Clear pressure body of a diving housing, 30 m (0.3 MPa outside), 200,000 a year. Datum: middle of the camera's face; x right, y back, z up, mm.
- Camera 59 × 40 × 24.5, with a lens Ø19 × 5.5 in a ring Ø23 × 3.5 in front; loaded from behind.
- Door: inner face y 26.5, with a lip 1.4 thick all round that enters the body to y 22.9, its outer side 2.05 outside the camera's outline. Hinge pin Ø2 at y 26.45, z −28.6; its middle 27 is the body's.
- Door gasket: 1.8 wide, centred 3.25 outside the camera's outline, tip at y 22.9, squeezed 1.1.
- Lens axis x 13, z 5.2: glass 32 × 2 on O-ring 28 × 1.5, under a 39 square bezel with eight 1.2 screws.
- Four sprung Ø2 stems with Ø8 caps and 2 × 1 O-rings: front (x −17, z 5.5), top (x −17, y 5), left (y 5, z ±5.5).
- Latch lever, 20.2 wide inside, centred x 8.5: pin Ø2 at y 6.8, z 28.5, pull 40 N. Its sliding bolt (x 0.6, y 0 to 4.1, top z 26.1) needs a catch.
- Mount: two 3 mm fingers, 3.2 apart, hole 5.3 at y 3.5, z −32.

With this many interfaces on one sealed wall, I mould everything in one piece: clear polycarbonate, in a polished tool with four slides. Each separate fitting would need a joint.

The front face, 63.2 × 44.2 mm inside, sets the wall. As a clamped plate at 2.3 mm it has 0.44 × 0.3 × 44.2² / 2.3² = 49 MPa, against a yield of about 62. The inner corner has a 1.2 mm radius.

A step in the rim at y 24 meets the gasket and gives its 1.1 mm. Slim ribs hold the camera with 0.2 mm of room, and their ends ramp over 7 mm to lead it in. Each stem runs through a collar with a gland 3.6 mm wide, which squeezes the O-ring's 1 mm cord to 0.8.

The bezel's screw holes are blind and outside the window's O-ring, so they open no path for water. The running holes for both pins sit 0.1 mm forward, so that play costs no gasket squeeze.

The part in CadQuery (millimetres):

```python
"""Housing."""

from math import radians, tan
import cadquery as cq

draft = 0.6
play = 0.2
cam_w = 59
cam_h = 40
lens_x, lens_z = 13, 5.2
key_x, key_y, key_pitch = -17, 5, 11
screw_l = 5
boss_d = 3.2
gap, wall, corner = 2.1, 2.3, 3.1
root_r = 1.2  # inside, between the face and the walls
face_y, top_z = -gap - wall, cam_h / 2 + gap + wall
flange_off, flange_y, rim_y, rim_gap = 5.5, 21.6, 26.5, 0.1  # the gasket holds the rims apart until water pressure closes them
seat_off = 4.45
seat_depth = 2.5
flange_z = cam_h / 2 + flange_off
rib_t, rib_end, rib_ramp, rib_room, rib_x, rib_z = 1.4, 14, 7, 0.2, 11, 14
hinge_mid = 27
knuckle_r = 2.3
hinge = (rim_y - rim_gap / 2, -flange_z - knuckle_r - 0.8)
pin_d = 2
pin_free = 2.2
port_w, port_h, port_y, port_t, port_bore = 40, 38.2, -7, 2.7, 25
bezel_w = 39
bezel_r = 7
bezel_seat = 1.9
bezel_screw_d = 1.2
bezel_pilot = 1
screw_out, screw_pair = bezel_w / 2 - 2 * bezel_screw_d, 16.6  # set in to two diameters from the bezel's edge, so that it doesn't crack
seal_bore = 28
seal_depth = 1.05
bezel_screws = [p for a in (screw_out, -screw_out) for b in (screw_pair / 2, -screw_pair / 2) for p in ((a, b), (b, a))]
collar_d, collar_top, collar_floor, front_collar_d = 11.2, 8.5, 4.3, 12.8
cap_d = 8
cup_d = 9.2
cup_h = 0.7
stem_d = 2
gland_d = 3.6
gland_h = 1.3
spring_od = 5
latch_x = 8.5
lever_w = 23.4
cheek = 1.6
lug_w = 4
lug_r = 2.2
pivot_a = (6.8, 28.5)
pocket_x, lug_pitch = latch_x - lever_w / 2 + cheek, lever_w - 2 * cheek - lug_w - 0.3
slider_x = 0.6
catch_y = (2, 4.6)
catch_z = 26.3
catch_top = 29.4
catch_lap = 1
finger_t = 3
finger_gap = 3.2
finger_hole = 5.3
outer_finger = 2.6
finger_r = 6.5
finger_x = (finger_t + finger_gap) / 2
clamp_x = finger_t / 2 + finger_gap + outer_finger
tilt_y = 3.5
tilt_drop = 7.6
tilt_z = -top_z - tilt_drop


def front(y, x=0, z=0):
    """Sketch plane (x, z) that faces forward."""
    return cq.Workplane("XZ", origin=(x, y, z))


def side(x):
    """Sketch plane (y, z) that faces right."""
    return cq.Workplane("YZ", origin=(x, 0, 0))


def level(z):
    return cq.Workplane("XY", origin=(0, 0, z))


def lean(depth):
    return depth * tan(radians(draft))


def rounded(w, h, r):
    return cq.Sketch().rect(w, h).vertices().fillet(r)


def outline(off):
    """The camera's outline, grown by off."""
    return rounded(cam_w + 2 * off, cam_h + 2 * off, corner + off)


def rod(axis, d, z0, z1):
    return cq.Workplane(axis).workplane(offset=z0).circle(d / 2).extrude(z1 - z0)


def cross_hole(at, d):
    """Hole along x through everything, at (y, z)."""
    return side(0).center(*at).circle(d / 2).extrude(cam_w, both=True)


def taken_up(pin):
    """Middle of the running hole for a pin at (y, z): the gasket's push lays the pin on the hole's back, so its play costs no squeeze."""
    return pin[0] - (pin_free - pin_d) / 2, pin[1]


def jacket(off, y0, y1):
    """Drafted block that narrows from y0 to y1 and stands off the camera at the depth of the keys."""
    return front(y0).placeSketch(outline(off + lean(abs(y0 - key_y)))).extrude(y0 - y1, taper=draft)


buttons = [cq.Plane((key_x, 0, key_pitch / 2), xDir=(1, 0, 0), normal=(0, -1, 0)),
           cq.Plane((key_x, key_y, cam_h / 2), xDir=(0, 1, 0), normal=(0, 0, 1)),
           *[cq.Plane((-cam_w / 2, key_y, s * key_pitch / 2), xDir=(0, 1, 0), normal=(-1, 0, 0)) for s in (1, -1)]]


def rib_sections(y, u0, u1, t):
    """Rectangles around the camera, from u0 to u1 off its sides."""
    middle = (u0 + u1) / 2
    return (
        front(y)
        .pushPoints([(s * (cam_w / 2 + middle), z) for s in (1, -1) for z in (-rib_z, 0, rib_z)])
        .rect(u1 - u0, t)
        .pushPoints([(x, s * (cam_h / 2 + middle)) for s in (1, -1) for x in (-rib_x, rib_x)])
        .rect(t, u1 - u0)
    )


def housing_room():
    """The inside of the housing, between its ribs and screw bosses."""
    floor = port_y + port_t
    room = jacket(gap, rim_y, -gap).faces("<Y").edges().fillet(root_r)
    room = room.union(front(rim_y).placeSketch(outline(seat_off)).extrude(seat_depth))

    port = front(root_r - gap, lens_x, lens_z)
    port_depth = root_r - gap - floor
    bosses = port.pushPoints(bezel_screws).circle((boss_d + 0.2) / 2).extrude(port_depth)
    room = room.union(port.placeSketch(rounded(32.4, 32.4, 4.5)).extrude(port_depth).cut(bosses))

    # ribs, whose ends ramp down to the wall and lead the camera in
    ramp = (
        front(rib_end + rib_ramp)
        .placeSketch(outline(gap + 0.4), outline(rib_room).moved(cq.Location(cq.Vector(0, 0, rib_ramp))))
        .loft()
    )
    ribs = rib_sections(floor, rib_room, gap + 1, rib_t).extrude(floor - rib_end - rib_ramp, taper=draft).cut(ramp)
    room = room.cut(ribs)

    # stops for the camera's face
    return room.cut(rib_sections(floor, -0.7, gap, rib_t + 0.2).extrude(floor, taper=draft))


part = jacket(gap + wall, flange_y, face_y).faces("<Y").edges().fillet(2.5)
part = part.union(front(rim_y - rim_gap).placeSketch(outline(flange_off)).extrude(rim_y - rim_gap - flange_y, taper=draft))

# lens port
part = part.union(
    front(-1, lens_x, lens_z).placeSketch(rounded(port_w, port_h, bezel_r + 0.5)).extrude(-1 - port_y, taper=draft)
)

# button collars
for axis, d in zip(buttons, [front_collar_d] + 3 * [collar_d]):
    collar = (
        cq.Workplane(axis)
        .workplane(offset=collar_floor - 1)
        .circle(d / 2)
        .extrude(collar_top - collar_floor + 1, taper=draft)
        .faces(cq.selectors.DirectionMinMaxSelector(axis.zDir))
        .edges()
        .fillet(0.4)
    )
    part = part.union(collar)
part = part.union(
    side(-cam_w / 2 - collar_floor + 1).center(key_y, 0).rect(5, 3).extrude(collar_floor - collar_top - 0.7, taper=draft)
)

# mount fingers
finger_profile = (
    side(0)
    .center(tilt_y, tilt_z)
    .moveTo(-finger_r, 0)
    .threePointArc((0, -finger_r), (finger_r, 0))
    .lineTo(finger_r + 1, tilt_drop + 1.5)
    .lineTo(-finger_r - 0.2, tilt_drop + 1.5)
    .close()
    .extrude(clamp_x, both=True)
)
fingers = (
    level(tilt_z + tilt_drop + 2)
    .pushPoints([(finger_x, tilt_y), (-finger_x, tilt_y)])
    .rect(finger_t + 2 * lean(tilt_drop + 2), 4 * finger_r)
    .extrude(-3 * finger_r, taper=draft)
    .intersect(finger_profile)
    .cut(cross_hole((tilt_y, tilt_z), finger_hole))
)
part = part.union(fingers)

# hinge knuckle
knuckle_half = hinge_mid / 2 - play / 2
knuckle_web = (
    side(0)
    .polyline([(hinge[0] - knuckle_r, hinge[1]), (rim_y - rim_gap, hinge[1]),
               (rim_y - rim_gap, 0.5 - flange_z), (flange_y + 1, 0.5 - flange_z)])
    .close()
    .extrude(knuckle_half, both=True)
)
knuckle = (
    side(0)
    .center(*hinge)
    .circle(knuckle_r)
    .extrude(knuckle_half, both=True)
    .union(knuckle_web)
    .cut(cross_hole(taken_up(hinge), pin_free))
)
part = part.union(knuckle)

# latch lugs and the slider's catch
lug_profile = (
    side(latch_x)
    .center(*pivot_a)
    .moveTo(-lug_r, 0)
    .threePointArc((0, lug_r), (lug_r, 0))
    .lineTo(lug_r + 0.1, -4.6)
    .lineTo(-lug_r - 0.1, -4.6)
    .close()
    .extrude(lever_w / 2, both=True)
)
lugs = (
    level(top_z - 1)
    .pushPoints([(latch_x - lug_pitch / 2, pivot_a[0]), (latch_x + lug_pitch / 2, pivot_a[0])])
    .rect(lug_w, 4 * lug_r)
    .extrude(10, taper=draft)
    .intersect(lug_profile)
    .cut(cross_hole(taken_up(pivot_a), pin_free))
)
part = part.union(lugs)
x0, x1 = pocket_x + 2 * play, slider_x - play
catch = (  # its ramp starts 1.3 left of the slider's bolt
    front(catch_y[1] + 0.5)
    .polyline([(x0, top_z - 0.5), (x1, top_z - 0.5), (x1, catch_z), (slider_x + catch_lap, catch_z),
               (slider_x + catch_lap, catch_z + 0.6), (x0 + 0.5, catch_top), (x0, catch_top)])
    .close()
    .extrude(catch_y[1] + 0.5 - catch_y[0])
)
part = part.union(catch)

part = part.cut(housing_room())

# window opening, seal groove and blind screw holes
port = front(port_y, lens_x, lens_z)
part = part.cut(port.circle(port_bore / 2).extrude(-port_t))
part = part.cut(port.circle(seal_bore / 2 + 1.9).circle(seal_bore / 2 - 0.1).extrude(-seal_depth))
part = part.cut(port.pushPoints(bezel_screws).circle(bezel_pilot / 2).extrude(bezel_seat - screw_l - 0.7))

# collar bores, cups for washer and spring, O-ring glands and stem holes
collar_depth = collar_top - collar_floor
for axis in buttons:
    bore_r = front_collar_d / 2 - 1.1 if axis is buttons[0] else cap_d / 2 + 0.3
    bore = cq.Workplane(axis).workplane(offset=collar_top).circle(bore_r).extrude(-collar_depth, taper=draft)
    if axis is buttons[0]:
        guides = (
            cq.Workplane(axis)
            .workplane(offset=collar_floor)
            .polarArray(front_collar_d / 2, 0, 360, 4)
            .rect(front_collar_d - cap_d - 0.5 + 2 * lean(collar_depth), 1.5 + 2 * lean(collar_depth))
            .extrude(collar_depth, taper=draft)
        )
        bore = bore.cut(guides)
    part = (
        part.cut(bore)
        .union(rod(axis, cup_d, collar_floor, collar_floor + cup_h))
        .cut(rod(axis, spring_od + 0.3, collar_floor, collar_floor + cup_h))
        .cut(rod(axis, gland_d, collar_floor - gland_h, collar_floor))
        .cut(rod(axis, stem_d + play, gap - 0.2, collar_floor))
    )

result = part
```
